The front of a bridge beam is open for its guides, and a carriage travels along it. We need a fixed front that hides the guides but lets the carriage reach out above and below.

Datum: middle of the beam; y = 0 is its front plane and negative y points to the operator.

- The only supports are two columns, from x = ±370 to ±400, with front faces on y = 0. They have M4 threads at x = ±393, z = ±15.
- Carriage arms pass at z = ±42 and beyond.
- Inside, the carriage comes to y = 2. Outside, the moving head comes to y = -23.
- The part is seen from the front and carries no load.
- 300 a year.

An opening of 740 mm with supports only at its ends calls for a long, stiff section. I extrude it in 6063, saw it to 796 mm and anodise it.

It is 80 mm high, which leaves 2 mm to the arms at top and bottom. It stands 10 mm forward, so the head still has 13 mm. The front is a flat about 47 mm high with sloping edges. These give the thin skin depth and stop it bending like a flat strip.

Four ribs run along the inside, two beside each row of screws, and end on y = 0. At the columns they carry the screws' pull straight to the column face, so the 2 mm skin is not dished. Four M4 screws hold the cover. Between the columns the same ribs stiffen it and stay 2 mm from the carriage.

The model, in CadQuery:

```python
"""Face cover."""

import cadquery as cq

FACE_L, FACE_H, FACE_FLAT, FACE_D, FACE_SCREW, GROOVE = 796, 80, 52, 10, (393, 15), (0.8, 0.4)
CLEARANCE = {3: 3.4, 4: 4.5, 5: 5.5, 6: 6.6}

edge, flat = FACE_H / 2, FACE_FLAT / 2
half = [(-FACE_D, flat), (-3, edge), (0, edge), (0, edge - 2), (-1.8, edge - 2), (2 - FACE_D, flat - 0.4)]

cover = (
    cq.Workplane("YZ")
    .workplane(offset=-FACE_L / 2)
    .polyline([*half, *((y, -z) for y, z in reversed(half))])
    .close()
    .extrude(FACE_L)
)
for y, r in ((-FACE_D, 10), (-3, 2), (2 - FACE_D, 8)):
    bends = cq.selectors.BoxSelector((-1, y - 0.1, -FACE_H), (1, y + 0.1, FACE_H))
    cover = cover.edges(bends).fillet(r)

# a fine groove along each edge of the flat
grooves = (
    cq.Workplane("XY")
    .pushPoints([(0, GROOVE[1] / 2 - FACE_D, z) for z in (4 - flat, flat - 4)])
    .box(FACE_L, GROOVE[1], GROOVE[0])
)

# ribs that bear on the columns
ribs = (
    cq.Workplane("XY")
    .pushPoints([(0, (1 - FACE_D) / 2, z + rib) for z in (-FACE_SCREW[1], FACE_SCREW[1]) for rib in (-3.5, 3.5)])
    .box(FACE_L, FACE_D - 1, 2)
)

holes = (
    cq.Workplane("XZ", origin=(0, -FACE_D, 0))
    .rarray(2 * FACE_SCREW[0], 2 * FACE_SCREW[1], 2, 2)
    .circle(CLEARANCE[4] / 2)
    .extrude(-2)
)

result = cover.cut(grooves).union(ribs).cut(holes)
```
